The iodine generator of a coulometric cell is a glass tube with a short side arm, where two platinum wires come out and are soldered to a cable. The head covers that joint and keeps any tug on the cable away from it.

Distances are from the glass tube's axis, along the arm:
- The arm is 8 mm across and ends at 21 mm.
- The solder joint is at 25 mm.
- Next to the arm, the tube's glass bulges out to 12.2 mm.
- The cable is round, 4 mm across, with two cores, and leaves straight along the arm.

The inside will be filled with potting compound, poured with the arm pointing down or up. People will hold the head when they lift the generator out of the cell, and wipe it with ethanol. Each instrument has one, so 1,000 a year.

A long sleeve does both jobs: it is something to hold, and it gives the potting a good length of cable to grip. It starts 14 mm from the tube's axis, 1.8 mm clear of the bulge, and covers 7 mm of the arm. It is 56 mm long, so about 42 mm of cable beyond the solder joint lies in compound before it leaves.

The bore is 8.3 mm at the mouth, which gives the arm 0.06 to 0.15 mm a side for glue, and narrows to 7 mm. A 3 mm end wall has a 4 mm hole that fits the cable and holds it central while the compound sets. With a plain hole, though, the compound can't get in: once the mouth is glued to the arm and the cable is in place, the head is closed. So the hole has two round notches on opposite sides, each 2 mm across and reaching 3.4 mm from the cable's axis, which leaves 1.4 mm beside the cable. With the arm pointing up, a 1.2 mm needle fills the head through one while air leaves by the other. The notches stay inside the bore, 3.5 mm from the axis at that end, so the core forms both and still draws out.

Outside it tapers from 14.9 to 13.7 mm. With the bore's own taper the wall stays at about 3.3 mm, so it cools evenly and slips off a plain core. The far edge is rounded to 2.5 mm for the fingers. ABS moulds it in one shot, with no side actions.

CAD program (FreeCAD, mm):

```python
"""Generator head. Z = 0 is its mouth, 14 mm from the glass tube's axis; +Z runs outward along the arm."""

import FreeCAD as App
import Part
from FreeCAD import Vector

HEAD_D = 14.5
HEAD_H = 56
CABLE_D = 4
NOTCH_D = 2
NOTCH_REACH = 3.4  # from the cable's axis; inside the bore's 3.5, so that the core draws out

head = Part.makeCone(HEAD_D / 2 + 0.2, HEAD_D / 2 - 0.4, HEAD_H)
top_rim = [e for e in head.Edges if e.BoundBox.ZMin > HEAD_H - 1]
head = head.makeFillet(2.5, top_rim)

room = Part.makeCone(4.15, 3.5, HEAD_H - 3)
cable_hole = Part.makeCylinder(CABLE_D / 2, HEAD_H)

# Beside the cable: compound goes in by one notch, and air leaves by the other
notch_x = NOTCH_REACH - NOTCH_D / 2
fill_notch = Part.makeCylinder(NOTCH_D / 2, HEAD_H, Vector(notch_x, 0, 0))
air_notch = Part.makeCylinder(NOTCH_D / 2, HEAD_H, Vector(-notch_x, 0, 0))

result = head.cut(room).cut(cable_hole).cut(fill_notch).cut(air_notch)
Part.show(result)
```
